The mouth of a wafer dryer's steel bowl, whose axis falls 10 degrees to the rear, rests through this part on two upright rods. The bowl's flange, 292 mm across, offers M5 threads in its rear face on a 276 mm circle, at 20 and 45 degrees either side of the lowest point, and behind it come a weld lip 256 mm across and 2.5 mm long and then the 252.2 mm shell; the rods are 15.9 mm thick, with level tops and M8 threads, centred 95 mm either side of the middle, 30 mm behind the flange's rear face and 159 mm below the axis, measured square to it. A small gas tee with two M4 threads 24 mm apart hangs midway between the rods, the load is an estimated 13 kg of bowl, front panel and door, the surroundings can be damp, and 300 a year are wanted.

A leaning flange has to stand on level rods, and one bend does that. I cut the part by laser from 3.04 mm stainless 304 and fold it to an inside angle of 80 degrees, so the leg lies on the flange and the foot is level. It needs no tooling and doesn't rust in damp air.

It is 226 mm wide, which takes in both rods and the outer flange screws. The leg is cut out to a radius of 130.1 mm. That clears the weld lip by 2.1 mm and the shell by 4 mm, and leaves 5 mm of metal inside the 5.5 mm screw holes.

The foot has 9 mm holes for the rods and two 4.5 mm holes for the tee. The rods push up 28.7 mm behind the leg, so the bend carries 13 x 9.81 x 28.7 = 3.7 N m. Over the full width that is 3,660 / (226 x 3.04² / 6) = 10.5 MPa, far below the steel's yield.

The part in FreeCAD (millimetres):

```python
"""Bowl bracket. Lies on the rear face of the bowl's flange; its foot is level in place.

The origin is on the bowl's axis, in that face. z runs to the rear along the axis and y up, square to it, so the foot is drawn rising 10 degrees."""

import math
import FreeCAD as App
import Part
from FreeCAD import Vector

TILT = 10
SIN, COS = math.sin(math.radians(TILT)), math.cos(math.radians(TILT))
CLEAR = {3: 3.4, 4: 4.5, 5: 5.5, 6: 6.6, 8: 9, 20: 20.5}
SKIRT_Z = 133
RECESS, AXIS_H = 11, 197
POST_X = 95
POST_Y = 66
BRACKET_T, BRACKET_W, BRACKET_TOP_V, BRACKET_Z, BRACKET_END, BRACKET_GAP = 3.04, 226, -82, 160, 80, 4
TEE_SCREWS = [(-12, 0), (12, 0)]
BOWL_ID = 248.4
BOWL_T = 1.9
BOWL_R = BOWL_ID / 2 + BOWL_T
PANEL_T = 3.42
BREAK_T = 3.18
FLANGE_T = 12.7
FLANGE_FRONT = PANEL_T + BREAK_T
FLANGE_BACK = FLANGE_FRONT + FLANGE_T
FLANGE_PCD = 276
BRACKET_SCREW_ANGLES = (225, 250, 290, 315)


def lean(depth, height):
    """y and z, from the lower front corner of the dryer's cover, of a point given along its leaning front."""
    return depth * COS + height * SIN, height * COS - depth * SIN


def side_view(depth, v):
    """The product's y and z of a point in the bowl's frame."""
    y, z = lean(RECESS + depth, AXIS_H + v)
    return y, SKIRT_Z + z


def circle_of(pcd, angles):
    return [(pcd / 2 * math.cos(math.radians(a)), pcd / 2 * math.sin(math.radians(a))) for a in angles]


def post(d, z0, z1, at=((0, 0),)):
    return [Part.makeCylinder(d / 2, z1 - z0, Vector(x, y, z0)) for x, y in at]


def folded(t, start, corner, end):
    """The section of a sheet along its middle line, bent at an inside radius of one thickness."""
    radius = 1.5 * t
    a = (start - corner).normalize()
    b = (end - corner).normalize()
    half = a.getAngle(b) / 2
    inward = (a + b).normalize()
    centre = corner + inward * (radius / math.sin(half))
    bend_a = corner + a * (radius / math.tan(half))
    bend_b = corner + b * (radius / math.tan(half))
    normal_a = (centre - bend_a).normalize()
    normal_b = (centre - bend_b).normalize()

    def side(off):
        return (
            start + normal_a * off,
            bend_a + normal_a * off,
            centre - inward * (radius - off),
            bend_b + normal_b * off,
            end + normal_b * off,
        )

    p0, p1, p2, p3, p4 = side(-t / 2)
    q0, q1, q2, q3, q4 = side(t / 2)
    outline = [
        Part.LineSegment(p0, p1),
        Part.Arc(p1, p2, p3),
        Part.LineSegment(p3, p4),
        Part.LineSegment(p4, q4),
        Part.LineSegment(q4, q3),
        Part.Arc(q3, q2, q1),
        Part.LineSegment(q1, q0),
        Part.LineSegment(q0, p0),
    ]
    return Part.Face(Part.Wire([curve.toShape() for curve in outline]))


mid = BRACKET_T / 2
knee = (BRACKET_Z + mid - side_view(FLANGE_BACK + mid, 0)[1]) / COS
foot = BRACKET_END - side_view(FLANGE_BACK + mid, knee)[0]
along = lambda run: (knee + run * SIN, mid + run * COS)

x0 = -BRACKET_W / 2
section = folded(BRACKET_T, Vector(x0, BRACKET_TOP_V, mid), Vector(x0, knee, mid), Vector(x0, *along(foot)))
bracket = section.extrude(Vector(BRACKET_W, 0, 0))

holes = post(2 * (BOWL_R + BRACKET_GAP), -1, BRACKET_T + 1)
holes += post(CLEAR[5], -1, BRACKET_T + 1, circle_of(FLANGE_PCD, BRACKET_SCREW_ANGLES))
way = Vector(0, COS, -SIN)
for d, xs in ((CLEAR[8], (-POST_X, POST_X)), (CLEAR[4], [x for x, _ in TEE_SCREWS])):
    for x in xs:
        point = Vector(x, *along(foot - BRACKET_END + POST_Y))
        holes.append(Part.makeCylinder(d / 2, 2 * BRACKET_T, point - way * BRACKET_T, way))
for hole in holes:
    bracket = bracket.cut(hole)

result = bracket
Part.show(result)
```
